Fixed bottom plate of a motorised microscope stage; a carriage slides on it in X. Millimetres from the optical axis, z up from the lowest face.

1. Stand: M5 threads at (−112, −61), (112, −61), (112, 61), (−118, 111), lands at z = 5. Stand reaches z = 11 between x = −80 and 94.
2. Turret turns below z = 22, x −90 to 70, y −70 to 88. Keep a 60 circle open.
3. Two roller guides, each 18 × 8 × 200, holes every 25, centred on y = −86 and 107.5, seats z = 27. One must adjust sideways.
4. Coil unit 140 × 41 at (3, −126), seat z = 22; magnets pass over it.
5. Readhead 20.5 × 12.7 at (95, 85), seat z = 19.15.
6. Plug board 74 × 30 at (193, 125.5), fitted from below against z = 17.8.
7. Carries 110 N. Milling holds 0.03.
8. 200 a year.
9. Carriage runs 62.5 each way from the middle; lowest face of its plate z = 30. M4 stop screw at (0, −99.5) on z = 34.5; M5 transit screw at (−115, 92) on z = 29.
10. Limit board 36 × 17 at (143, 86.5), seat z = 23.9, two M2 screws.
11. Cable sleeve, tongue 12 wide, slides up into the right-hand wall at y = 90. Cover 1.5 thick closes the underside against z = 3.2, six M3 screws.

The plate must be flat where the guides sit and hollow nearly everywhere else. I mill it from 6061-T6, 34.5 mm high, stress relieve it after roughing, and finish the seats and sensor walls in one set-up. It is anodised with seats and threads masked.

The front guide lies against a shoulder. Behind the rear one I leave 2 mm and a 10.5 mm wall with eight M3 set screws, so adjustment replaces accuracy that the mill cannot give. Locking screws come from below through 5 mm holes, with 2.8 mm of plate under their washers.

The underside steps to z = 12.5 over the stand and to z = 24 over the turret, leaving a 5 mm roof. The window runs to x = 70 and y = ±65, well outside the 60 mm circle. The coil pocket is longer than the coils, to keep aluminium and its eddy drag away from passing magnets. The plug board has its own bay, reached from below, and a raceway brings the coil wires to it.

The part in build123d (millimetres):

```python
"""Base plate."""

from collections import namedtuple
from build123d import *

OUT = 300  # beyond every edge
R_SMALL, R_LARGE = 3.5, 7  # milled inside corners
PITCH = {2: 0.4, 3: 0.5, 4: 0.7, 5: 0.8}
RAIL_H = 8
PAIR_W = 18
RAIL_HOLE = 5.5
RAIL_ROW = [25 * (i - 3.5) for i in range(8)]
RELIEF, RELIEF_W, RAIL_GRIP = 0.5, 10, 2.8  # room under a moving rail; plate left under a rail screw's head
PRELOAD_GAP = 2
PRELOAD_THREAD = 7
X_FRONT, X_REAR, X_SEAT = -86, 107.5, 27  # middles of the X pairs, and their seat
Y_PAIR = 145.5
Y_RAIL_MID = 2
Y_SEAT = 43
MAGNET = (13, 35, 5)
COIL_H = 6.5
POTTING_SKIN = 0.3
AIR_GAP = 0.6
PCB = 1.6
COIL_SCREWS = [(u, v) for u in (-65.5, 65.5) for v in (-16, 16)]
YOKE_T = 4
MOTOR_H = YOKE_T + MAGNET[2] + AIR_GAP + POTTING_SKIN + COIL_H + PCB
X_TRACK = -126
X_YOKE_TOP = 40
X_COILS = 3
X_POCKET = (-130, 150)
POCKET_HALF = 21
HEAD = (20.5, 12.7, 8.35)
HEAD_SCREWS = [(-7, 3.5), (4, -3.5)]
RIDE = 2.5
HEAD_DROP, LIMIT_DROP = RIDE + HEAD[2], 6.1  # seats below the moving face
LIMIT_AT = (48, 1.5)
LIMIT_SCREWS = [(-6, -5.4), (6, -5.4)]
SENSOR_ROOM, HEAD_ROOM, LEAD_ROOM = (-14, 74, -8, 11), (-14, 26, -8, HEAD[1] / 2), (67, 96, -7, 8)
X_STOP = -99.5
BASE_LEFT, BASE_RIGHT, BASE_FRONT, BASE_REAR, BASE_R = -126, 224, -149, 129, 10
BAY_SIDE, BAY_FRONT, BAY_REAR, BAY_LEFT = 238, 72, 143, 138  # the corner that houses the connector
BASE_H, BASE_FLOOR, WALL_FRONT, WALL_END = 34.5, 29, -104, 100
FOOT_Z, FOOT_END, FOOT_REAR, ARCH_Z, ARCH = 5, 125, -48, 12.5, (-81, 95)
CHANNEL, CHANNEL_Z, TRENCH, TRENCH_Z = (-132, -118), 23, (76, 180), 17
BASE_WINDOW, WINDOW_BULGE, WINDOW_CHAMFER, TURRET_R, TURRET_Z = (-94, 70, -65, 65), 100, 2, 115, 24
TURRET = (BASE_WINDOW[0], 76, -76, 94)  # room for the objectives
REAR_FOOT, MOUNTS = (-100, 100), [(-112, -61), (112, -61), (112, 61), (-118, 111)]  # the foot's inner corner; M5 into the stand
BAY, BAY_Z, SHELF_Z, RACEWAY = (155, 231, 78, 141), 21, 17.8, (185, 201)
SHELF_W, SHELF_FRONT, RACEWAY_TURN = 11, 118, (162, RACEWAY[1], CHANNEL[0], -112)
MAIN_AT = (193, 125.5)
MAIN_SCREWS = [(u, v) for u in (-32, 32) for v in (-2, 10)]
DSUB_W = 39.2
COVER_Z = 3.2
COVER_OUTLINE = [(156, -142), (212, -142), (212, 74.5), (235, 74.5), (235, BAY_REAR), (144, BAY_REAR), (144, 66), (156, 66)]
COVER_SCREWS = [(207, -136), (162, -105), (207, -20), (162, 20), (207, 66), (149.5, 137)]
SLEEVE_AT = (90, 15)
SLEEVE_TONGUE = 12
SLEEVE_PLAY = 0.1
MID_LEFT = -173
MID_RIGHT = 175
KEEL_Z = 30
TOP_Z = 58
LOCK_AT = (-115, 92)
X_MOTOR = Pos(X_COILS, X_TRACK, X_YOKE_TOP - MOTOR_H)
X_SENSE = Pos(95, 85, KEEL_Z)
X_GUIDES = [Pos(0, X_FRONT, X_SEAT) * Rot(Z=180), Pos(0, X_REAR, X_SEAT)]
Y_GUIDES = [Pos(Y_PAIR, Y_RAIL_MID, Y_SEAT) * Rot(Z=-90), Pos(-Y_PAIR, Y_RAIL_MID, Y_SEAT) * Rot(Z=90)]
HEAD_SEAT = Pos(Z=-HEAD_DROP)
LIMIT_SEAT = Pos(*LIMIT_AT, -LIMIT_DROP)
MAIN_SEAT = Pos(*MAIN_AT, SHELF_Z) * Rot(Y=180)
FLIP = Rot(X=180)


def spots(points, z=0, frame=Pos()):
    return [frame * Pos(u, v, z) for u, v in points]


def rail_spots(guides, side, z):
    """Screw places of the outer (side 1) or inner (side -1) rails, z above their seat."""
    return [guide * Pos(u, side * RAIL_HOLE, z) for guide in guides for u in RAIL_ROW]


def preload_spots(guide, out):
    """Places behind the outer rail, z pointing away from it."""
    return [guide * Pos(u, PAIR_W / 2 + out, RAIL_H / 2) * Rot(X=-90) for u in RAIL_ROW]


Holes = namedtuple("Holes", "places d depth thread head reamed", defaults=(0, None, False))
BASE_HOLES = {
    "datum rail screws": Holes(rail_spots(X_GUIDES[:1], 1, 0), 3, 8.5, 6.5),
    "locking screws": Holes([p * FLIP for p in rail_spots(X_GUIDES[1:], 1, ARCH_Z - X_SEAT)], 5, 16, head=(10, X_SEAT - ARCH_Z - RAIL_GRIP)),
    "transit lock": Holes(spots([LOCK_AT], BASE_FLOOR), 5, 13.5, 11),
    "coil screws": Holes(spots(COIL_SCREWS, 0, X_MOTOR), 3, 7.5, 5.5),
    "striker": Holes(spots([(0, X_STOP)], BASE_H), 4, 10, 7.5),
    "readhead screws": Holes(spots(HEAD_SCREWS, 0, X_SENSE * HEAD_SEAT), 2, 5, 3.7),
    "limit board screws": Holes(spots(LIMIT_SCREWS, 0, X_SENSE * LIMIT_SEAT), 2, 7, 5.2),
    "mounting holes": Holes(spots(MOUNTS, BASE_FLOOR), 5.5, 25, head=(10, 8)),
    "board screws": Holes(spots(MAIN_SCREWS, 0, MAIN_SEAT), 3, 6.6, 5.2),
    "cover screws": Holes([p * FLIP for p in spots(COVER_SCREWS, COVER_Z)], 3, 7.5, 5.5),
}
X_WALL, Y_WALL = BASE_REAR - X_REAR - PAIR_W / 2, -MID_LEFT - Y_PAIR - PAIR_W / 2  # plate edge to the preloaded rail
X_PRELOAD, Y_PRELOAD = (Holes(preload_spots(guide, wall), 3, wall + 0.5, wall - 0.5, (4, wall - PRELOAD_GAP - PRELOAD_THREAD))
                        for guide, wall in ((X_GUIDES[1], X_WALL), (Y_GUIDES[1], Y_WALL)))


def level(z):
    return Plane.XY.offset(z)


def patch(x0, x1, y0, y1, r=0, mode=Mode.ADD):
    with Locations(((x0 + x1) / 2, (y0 + y1) / 2)):
        if r:
            RectangleRounded(x1 - x0, y1 - y0, r, mode=mode)
        else:
            Rectangle(x1 - x0, y1 - y0, mode=mode)


def round_corners(sketch, corners, r):
    fillet([sketch.vertices().sort_by_distance((x, y, 0))[0] for x, y in corners], r)


def clear_above():
    extrude(amount=TOP_Z, mode=Mode.SUBTRACT)


def clear_below():
    extrude(amount=-TOP_Z, mode=Mode.SUBTRACT)


def drill(*groups):
    down = dict(align=(Align.CENTER, Align.CENTER, Align.MAX), mode=Mode.SUBTRACT)
    for holes in groups:
        with Locations(*holes.places):
            if holes.thread:
                Cylinder((holes.d - PITCH[holes.d]) / 2, holes.depth, **down)
            Cylinder(holes.d / 2, holes.thread or holes.depth, **down)
            if holes.head:
                Cylinder(holes.head[0] / 2, holes.head[1], **down)


def sensor_room():
    """Seats of readhead and limit board, and the way out for their cable."""
    with BuildPart() as room:
        with BuildSketch(level(-HEAD_DROP)):
            patch(*HEAD_ROOM, R_SMALL)
            patch(*LEAD_ROOM, R_SMALL)
        extrude(amount=TOP_Z)
        with BuildSketch(level(-LIMIT_DROP)):
            patch(*SENSOR_ROOM, R_SMALL)
        extrude(amount=TOP_Z)
    return room.part


room = sensor_room()
with BuildPart() as base:
    with BuildSketch() as outline:
        Polygon((BASE_LEFT, BASE_FRONT), (BASE_RIGHT, BASE_FRONT), (BASE_RIGHT, BAY_FRONT), (BAY_SIDE, BAY_FRONT), (BAY_SIDE, BAY_REAR),
                (BAY_LEFT, BAY_REAR), (BAY_LEFT, BASE_REAR), (BASE_LEFT, BASE_REAR), align=None)
        round_corners(outline, [(BASE_RIGHT, BAY_FRONT), (BAY_LEFT, BASE_REAR)], BASE_R)
    extrude(amount=BASE_H)
    # Floor, rail seats against their walls, and reliefs under the moving rails
    front, rear = X_FRONT - PAIR_W / 2, X_REAR + PAIR_W / 2 + PRELOAD_GAP
    with BuildSketch(level(BASE_FLOOR)):
        patch(-OUT, OUT, -OUT, WALL_FRONT)
        patch(-OUT, OUT, front, rear)
        patch(WALL_END, OUT, rear, OUT)
    clear_above()
    with BuildSketch(level(X_SEAT)):
        patch(-OUT, OUT, front, X_FRONT)
        patch(-OUT, MID_RIGHT, X_REAR - RELIEF_W, rear, R_SMALL)
    clear_above()
    with BuildSketch(level(X_SEAT - RELIEF)):
        patch(-OUT, OUT, X_FRONT, X_FRONT + RELIEF_W)
        patch(-OUT, MID_RIGHT, X_REAR - RELIEF_W, X_REAR, R_SMALL)
    clear_above()
    # Motor pocket and the way of its wires
    with BuildSketch(X_MOTOR):
        patch(*X_POCKET, -POCKET_HALF, POCKET_HALF, R_SMALL)
    clear_above()
    with BuildSketch(level(CHANNEL_Z)):
        patch(TRENCH[0] + 20, OUT, *CHANNEL)
    clear_above()
    with BuildSketch(level(TRENCH_Z)):
        patch(*TRENCH, *CHANNEL, 6.5)
    clear_above()
    add(X_SENSE * room, mode=Mode.SUBTRACT)
    # Light path, and the underside stepped to suit the stand and its turret
    with BuildSketch():
        Circle(WINDOW_BULGE)
        patch(-OUT, 0, *BASE_WINDOW[2:], mode=Mode.INTERSECT)
        patch(*BASE_WINDOW, BASE_R)
    clear_above()
    chamfer(base.edges(Select.LAST).group_by(Axis.Z)[-1], WINDOW_CHAMFER)
    with BuildSketch(level(FOOT_Z)):
        patch(-OUT, FOOT_END, -OUT, OUT)
    clear_below()
    with BuildSketch(level(ARCH_Z)):
        patch(*ARCH, -OUT, OUT)
        patch(-OUT, ARCH[0], FOOT_REAR, OUT)
        patch(-OUT, *REAR_FOOT, OUT, mode=Mode.SUBTRACT)
    clear_below()
    with BuildSketch(level(TURRET_Z)):
        Circle(TURRET_R)
        patch(-OUT, 0, *TURRET[2:], mode=Mode.INTERSECT)
        patch(*TURRET, R_LARGE)
    clear_below()
    # Connector bay and raceway under their cover
    with BuildSketch(level(COVER_Z)) as recess:
        Polygon(*[(x, OUT if y == BAY_REAR else y) for x, y in COVER_OUTLINE], align=None)
        fillet(recess.vertices(), R_SMALL)
        offset(amount=0.5)
    clear_below()
    with BuildSketch(level(SHELF_Z)):
        patch(*BAY, R_SMALL)
        with Locations((MAIN_AT[0], BAY_REAR)):
            Rectangle(DSUB_W + 1, 20)
    clear_below()
    with BuildSketch(level(BAY_Z)):
        patch(*BAY[:3], SHELF_FRONT, R_SMALL)
        patch(BAY[0] + SHELF_W, BAY[1] - SHELF_W, *BAY[2:], R_SMALL)
        patch(*RACEWAY, CHANNEL[0], SHELF_FRONT, R_LARGE)
        patch(*RACEWAY_TURN, R_LARGE)
        with Locations((BAY_SIDE, SLEEVE_AT[0])):
            Rectangle(20, SLEEVE_TONGUE + 2 * SLEEVE_PLAY)
    clear_below()
    drill(*BASE_HOLES.values(), X_PRELOAD)

result = base.part
```
